This is the fixed plate behind a breaker's rotary handle, on a painted drawer front of 1.5 mm steel. It guides the knob and shows its positions.

With the shaft's axis as origin and z outward from the panel: the panel has a 16.5 hole on the axis. The knob's spigot runs through it, 16.25 across at z = 12 and 16.05 at the panel. Two more holes in the panel, 4.5 across, are there for fixing: with x to the right and y up, they lie at (23, 22) and (-23, -22). The knob's underside turns at z = 12.3, its disc is 54 across, and its grip reaches a radius of 35. It needs marks at 123°, 168° and 213° from the x axis for the three breaker positions. Another housing begins 40 below the axis, and the front's edge is 69 above.

The operator applies 3 N m. No screws in view, please, and flame-retardant material. 2,500 a year.

At 2,500 a year a moulded shell in flame-retardant PC-ABS suits. It is 76 square and 12 high with walls of 2.5, which leaves 0.3 under the turning knob. It is set 5 above the axis, so its lower edge stays 7 from the housing below.

A hub, 21 across, runs down to the panel. Its bore tapers from 16.6 to 16.4 and follows the spigot's own taper, with about 0.3 of play all along.

One screw from behind the panel enters a blind boss, so nothing shows on the face. A peg at the opposite corner passes the panel and stops the plate turning. Screw and peg are 64 apart; even if the full 3 N m reached the plate, the peg would feel only 47 N.

Three marks, 5 x 1.2 and sunk 0.4, lie at a radius of 34, outside the disc and under the tip of the grip.

The model, in build123d:

```python
"""Rotary base."""

import math
from collections import namedtuple
from build123d import *

PILOT, CLEAR = 3.3, 4.5  # for forming screws 4.2
WALL = 2.5  # of the mouldings on the fronts
BASE_OUT, ROTARY_SCREW, ROTARY_PEG = 12, (23, 22), (-23, -22)
Knob = namedtuple("Knob", "across length width top angle ticks")
KNOB = Knob(54, 70, 17, 42, 33, 34)
BREAKER_TURN = 90
CUT = Mode.SUBTRACT


def at_z(z):
    return Plane.XY.offset(z)


def spaced(number, pitch, middle=0):
    return [middle + (k - (number - 1) / 2) * pitch for k in range(number)]


def around(at, points, angle=0):
    c, s = math.cos(math.radians(angle)), math.sin(math.radians(angle))
    return [(at[0] + c * u - s * v, at[1] + s * u + c * v) for u, v in points]


def rounds(points, d):
    with BuildSketch() as sketch:
        with Locations(*points):
            Circle(d / 2)
    return sketch.sketch


def oblongs(points, w, h, r=0, angle=0):
    with BuildSketch() as sketch:
        with Locations(*points):
            if r:
                RectangleRounded(w, h, r, rotation=angle)
            else:
                Rectangle(w, h, rotation=angle)
    return sketch.sketch


def oblong(w, h, r=0, at=(0, 0), angle=0):
    return oblongs([at], w, h, r, angle)


def disc(d, at=(0, 0)):
    return rounds([at], d)


def prism(sketch, plane, start, end, mode=Mode.ADD, draft=0):
    """Extrudes a sketch from one coordinate to another along x, y or z; with draft it narrows on the way."""
    way = plane(end).origin - plane(start).origin
    faces = [plane(start) * face for face in sketch.faces()]
    faces = [face if face.normal_at().dot(way) > 0 else -face for face in faces]
    extrude(faces, amount=way.length, taper=draft, mode=mode)


def cup(w, h, r, height, wall, at=(0, 0), edge=1):
    """A moulded shell that stands on z = 0 with its open side down."""
    with BuildPart() as shell:
        prism(oblong(w, h, r, at), at_z, 0, height, draft=1)
        fillet(shell.edges().group_by(Axis.Z)[-1], edge)
        prism(oblong(w - 2 * wall, h - 2 * wall, max(r - wall, 1), at), at_z, 0, height - wall, CUT, 1)
    return shell.part


def bosses(points, top, depth):
    """Bosses for forming screws 4.2 that hang from z = top to the panel."""
    prism(rounds(points, 8.6), at_z, top, 0, draft=0.5)
    prism(rounds(points, PILOT), at_z, 0, depth, CUT, 0.5)


def locating_peg(point, top):
    """It hangs from z = top through a clearance hole in the panel, and keeps a housing from turning on its screw."""
    prism(disc(CLEAR - 0.1, point), at_z, top, -2.5, draft=0.5)


w = 76
h = 76
rise = 5
size = KNOB

with BuildPart() as base:
    add(cup(w, h, 4, BASE_OUT, WALL, (0, rise), 1.5))
    bosses([ROTARY_SCREW], BASE_OUT - WALL, 9.5)
    locating_peg(ROTARY_PEG, BASE_OUT - WALL)
    prism(disc(21), at_z, BASE_OUT - WALL, 0, draft=1)
    prism(disc(16.6), at_z, BASE_OUT, 0, CUT, 0.5)
    for angle in spaced(3, BREAKER_TURN / 2, size.angle + 180 - BREAKER_TURN / 2):
        prism(oblongs(around((0, 0), [(size.ticks, 0)], angle), 5, 1.2, angle=angle), at_z, BASE_OUT, BASE_OUT - 0.4, CUT)

result = base.part
```
